Background: a geared servo steers the drive wheel of a warehouse truck through an open gear pair. The ring gear exists; its pinion is wanted.

- Ring gear: module 3, 96 teeth, 20° pressure angle, 20 mm wide, teeth induction hardened and cut 0.15 mm thin. Centre distance 174 mm.
- Shaft: 20 mm, pointing down from a shoulder. The ring lies from 1 to 21 mm below the shoulder, and the shaft ends at 21.5.
- Key: 6 mm wide, 18.5 long, standing to 12.5 mm from the axis.
- An M6 screw with a 28 mm washer closes the shaft's end.
- Peak torque at the ring: 430 N m, in both directions. Backlash makes the truck wander, so keep it small.
- Greased by hand, in warehouse dust, for ten years.
- 300 a year.

The centre distance settles the size: 2 x 174/3 - 96 = 20 teeth. That is enough to avoid undercut at 20°.

The pinion is 22 mm wide. It covers the ring by 1 mm on each side, and stands 0.5 mm past the shaft's end, so the washer clamps the pinion and not the shaft.

At a pitch radius of 144 on the ring, 430 N m is 3.0 kN on the teeth, or 90 N m on the pinion. The tooth root sees about 3,000/(20 x 3 x 0.32) = 156 MPa. Wear matters more: each pinion tooth works more often than one of the ring's. So the blank is 16MnCr5, turned, broached and hobbed, then case-hardened, and the bore is ground afterwards.

The keyway reaches 12.8 mm from the axis and leaves 13 mm to the tooth roots. Teeth cut 0.15 thin give 0.3 mm of backlash with the ring, about 0.12° of steering.

The model, in build123d:

```python
"""Steering pinion."""

import math
from build123d import *

CUT = Mode.SUBTRACT
SIDES = (-1, 1)


def sin(angle):
    return math.sin(math.radians(angle))


def cos(angle):
    return math.cos(math.radians(angle))


def polar(radius, angle, centre=(0, 0)):
    return (centre[0] + radius * cos(angle), centre[1] + radius * sin(angle))


MODULE = 3
PINION_TEETH = 20
PINION_T = 22
BACKLASH = 0.15
PINION_BORE = 20
KEY_W = 6
KEYWAY = 12.8


def patch(u0, u1, v0, v1, radius=0, mode=Mode.ADD):
    with Locations(((u0 + u1) / 2, (v0 + v1) / 2)):
        if radius:
            RectangleRounded(abs(u1 - u0), abs(v1 - v0), radius, mode=mode)
        else:
            Rectangle(abs(u1 - u0), abs(v1 - v0), mode=mode)


def teeth(count):
    """A spur gear's outline, 20 degrees, with a tooth on +x."""
    pitch = MODULE * count / 2
    base, tip, root = pitch * cos(20), pitch + MODULE, pitch - 1.25 * MODULE
    involute = lambda r: math.degrees(math.tan(a := math.acos(min(base / r, 1))) - a)
    half = lambda r: 90 / count - math.degrees(BACKLASH / 2 / pitch) + involute(pitch) - involute(r)
    low = max(base, root)
    flank = [low, (low + pitch) / 2, pitch, (pitch + tip) / 2, tip]
    edges = []
    for k in range(count):
        at, to = 360 * k / count, 360 * (k + 1) / count
        edges += [Edge.make_spline([Vector(polar(r, at + s * half(r))) for r in flank]) for s in SIDES]
        edges.append(Edge.make_three_point_arc(polar(tip, at - half(tip)), polar(tip, at), polar(tip, at + half(tip))))
        edges.append(Edge.make_three_point_arc(polar(root, at + half(low)), polar(root, (at + to) / 2), polar(root, to - half(low))))
        if low > root:
            edges += [Edge.make_line(polar(root, at + s * half(low)), polar(low, at + s * half(low))) for s in SIDES]
    face = Face(Wire.combine(edges)[0])
    add(face if face.normal_at().Z > 0 else -face)


with BuildPart() as part:
    with BuildSketch():
        teeth(PINION_TEETH)
        Circle(PINION_BORE / 2, mode=CUT)
        patch(0, KEYWAY, -KEY_W / 2, KEY_W / 2, mode=CUT)
    extrude(amount=PINION_T)

result = part.part
```
